This plate closes the underside of a hoisting beam's centre box and ties the beam's two halves together round a lifting ring.

Datum: the ring's axis and the beam's long axis. The ring has a 303.6 mm spigot through the plate, and sixteen M8 threads facing down, evenly spaced on a 336 mm circle with one on the long axis. Four 50 mm square tubes lie on top. Their centre lines start 172 mm either side of the axis at mid-length and close in by 5.7° towards both ends. Each tube begins 145 mm along its line. M8 x 70 screws come down through an upper plate 10 mm thick and the tubes, at 195 and 275 mm along each line, and must find their thread here.

When the beam is lifted, bending puts up to 11 kN along the plate. A tray hangs under the tubes from 365 mm out. Vacuum, indoors. One a year.

All the work is in one plane, so I laser-cut it from 10 mm aluminium plate, then drill and tap.

The outline follows the tubes' outer sides: 610 mm long, about 390 mm wide in the middle and 333 mm at the ends. It stops 31 mm beyond the outer screws and 60 mm short of the tray. A 400 mm radius blends the two slopes at mid-length.

The 304 mm opening gives the spigot 0.2 mm all round. The weakest section runs through the opening and two ring screws: 2 x (43 − 9) x 10 = 680 mm². At 11 kN that is 16 MPa, which is low for 6061-T6.

The eight tube holes are tapped M8 through the full thickness. The 70 mm screws, after 10 mm of upper plate and 50 mm of tube, use all 10 mm of thread, so no nuts are needed underneath.

CAD program (FreeCAD, mm):

```python
"""Lower plate."""

import math
import FreeCAD as App
import Part
from FreeCAD import Vector

CLEAR = {3: 3.4, 4: 4.5, 5: 5.5, 6: 6.6, 8: 9, 10: 11, 12: 13.5, 16: 17.5}  # ISO 273, medium
PLATE_T = 10
SIDE_Y, SPLAY = 172, 5.7
PLATE_X, PLATE_PEAK_R, PLATE_HOLE = 305, 400, 304
CHORD = 50
CHORD_BOLTS = (195, 275)
RING_PCD = 336
RING_SCREWS = 16
HANDS = (1, -1)


def polar(radius, angle):
    return radius * math.cos(math.radians(angle)), radius * math.sin(math.radians(angle))


def circle_of(radius, count, start=0):
    return [polar(radius, start + 360 * k / count) for k in range(count)]


def on_side(along, hand=1):
    """The point that lies so far from mid-length along the centre line of a tube on the right."""
    x, y = polar(along, -SPLAY)
    return x, hand * (SIDE_Y + y)


def side_y(x):
    return SIDE_Y - x * math.tan(math.radians(SPLAY))


def on_all_sides(places):
    return [(way * on_side(along)[0], on_side(along, hand)[1]) for way in HANDS for hand in HANDS for along in places]


def holes(points, d, depth):
    return [Part.makeCylinder(d / 2, depth, Vector(x, y, PLATE_T - depth)) for x, y in points]


RING_POINTS = circle_of(RING_PCD / 2, RING_SCREWS)
RING_TOP_POINTS = circle_of(RING_PCD / 2, RING_SCREWS // 2, 180 / (RING_SCREWS // 2))


def rounded(before, corner, after, radius):
    """The start, middle and end of the arc that rounds a corner."""
    u = (before - corner).normalize()
    v = (after - corner).normalize()
    half_angle = u.getAngle(v) / 2
    reach = radius / math.tan(half_angle)
    inward = (u + v).normalize()
    return corner + u * reach, corner + inward * (radius / math.sin(half_angle) - radius), corner + v * reach


def rhombus(reach, margin):
    """A plate's outline that follows the tubes' centre lines, a margin outside them."""
    half = [(-reach, -side_y(reach) - margin), (0, -SIDE_Y - margin), (reach, -side_y(reach) - margin)]
    points = [Vector(x, y, 0) for x, y in half + [(-x, -y) for x, y in half]]
    radii = [4, PLATE_PEAK_R, 4] * 2
    count = len(points)
    arcs = [rounded(points[i - 1], points[i], points[(i + 1) % count], radii[i]) for i in range(count)]
    edges = []
    for i, (start, middle, end) in enumerate(arcs):
        edges.append(Part.Arc(start, middle, end).toShape())
        edges.append(Part.LineSegment(end, arcs[(i + 1) % count][0]).toShape())
    return Part.Face(Part.Wire(edges))


upper = False

plate = rhombus(PLATE_X, CHORD / 2).extrude(Vector(0, 0, PLATE_T))
plate = plate.cut(
    holes([(0, 0)], PLATE_HOLE, PLATE_T)
    + holes(RING_TOP_POINTS if upper else RING_POINTS, CLEAR[8], PLATE_T)
    + holes(on_all_sides(CHORD_BOLTS), CLEAR[8] if upper else 8, PLATE_T)
)

result = plate
Part.show(result)
```
